Inside a robot's hollow reducer, a cable bundle up to 12.3 mm across must be kept off the input shaft, which spins round it at up to 4,500 rpm. Measured from the reducer's output face, the output has a recess 26 mm across and 2 deep, then an 18 mm bore; the input shaft behind it has an 18.5 mm bore and ends 36 mm back, with 8 mm of free space beyond. The piece bolted to the output has a matching recess, 26 across and 2 deep, and a 14 to 16 mm cable hole; its face must seat fully on the reducer, and the guard has to stay with the output. The place is clean and dry, and 800 are needed a year.

The guard is a thin tube with a flange trapped between the two bolted pieces. I turn it from acetal rod, which is smooth against moving cables and needs no finish.

The tube is 17 mm outside and 15 inside. That leaves 0.75 mm a side to the spinning shaft and 2.7 mm across for the largest bundle. It runs 38 mm back from the output face, so it covers the shaft's end by 2 mm and the cables can't touch the rim.

The flange is 25.96 mm across, which centres it in the 26 mm recesses. It is 3.8 mm thick in 4 mm of room, so the bolted faces meet before the plastic is pinched, and no screw load depends on it. The bore's mouth at the flange has a 0.5 mm chamfer where the cables leave.

The part in CadQuery (millimetres):

```python
"""Cable tube."""

import cadquery as cq

PILOT_PLAY = 0.04
WAVE_END = -36
TUBE_D, TUBE_BORE, TUBE_FLANGE, TUBE_SEAT = 17, 15, 26, 2

top = TUBE_SEAT - 0.2  # the bolted faces meet before the flange is pinched

tube = (
    cq.Workplane("XY", origin=(0, 0, WAVE_END - 2))
    .circle(TUBE_D / 2)
    .extrude(-TUBE_SEAT - (WAVE_END - 2))
    .faces(">Z")
    .workplane()
    .circle((TUBE_FLANGE - PILOT_PLAY) / 2)
    .extrude(top + TUBE_SEAT)
    .faces(">Z")
    .workplane()
    .hole(TUBE_BORE)
)

tube = tube.faces("<Z").edges("%CIRCLE").chamfer(0.3)
tube = tube.edges(cq.selectors.RadiusNthSelector(-1)).chamfer(0.3)
tube = tube.faces(">Z").edges(cq.selectors.RadiusNthSelector(0)).chamfer(0.5)

result = tube
```
